An aluminium equipment board, 25.4 mm thick, is carried by a robot and bolted to a steel block behind it. Four spacers hold the two apart.

- Gap between block and board: 18.4 mm, equal at all four.
- Positions: the corners of a 340 mm square; the block's edge is 50 mm farther out.
- An M16 socket screw passes through the board and each spacer into the block. Its head is 24 mm across.
- The robot may hold the board at any angle. Board and equipment weigh 260 kg, and friction under the spacers should carry this when the board stands upright.
- The set is handled by people and painted; no sharp rims.
- 3,200 a year.

All that is asked is a firm, level foot round each screw, so the spacer is a thick ring: 50 mm outside, 17.5 mm bore, 18.4 mm long. It stands 25 mm clear of the block's edge.

The diameter is about twice the screw head's. This spreads the clamping force over some 1,570 mm² of the soft board, and gives it a wide base against rocking.

It is turned from 6061-T6 bar. The board is aluminium too, so the spacer is no harder than what it presses on, and it weighs under 100 g.

Both faces are turned, since four unequal lengths would bend the board as the screws are tightened. The 17.5 mm bore is the usual clearance for M16. The outer rims have 1 mm chamfers, for hands and for the paint.

The model, in CadQuery:

```python
"""Board spacer."""

import cadquery as cq

BALLAST_AT = 586
BALLAST_T = 101.6
TABLE_AT = 706

result = (
    cq.Workplane("XY")
    .circle(25)
    .extrude(TABLE_AT - BALLAST_AT - BALLAST_T)
    .edges("%CIRCLE")
    .chamfer(1)
    .faces(">Z")
    .workplane()
    .hole(2 * 8.75)
)
```
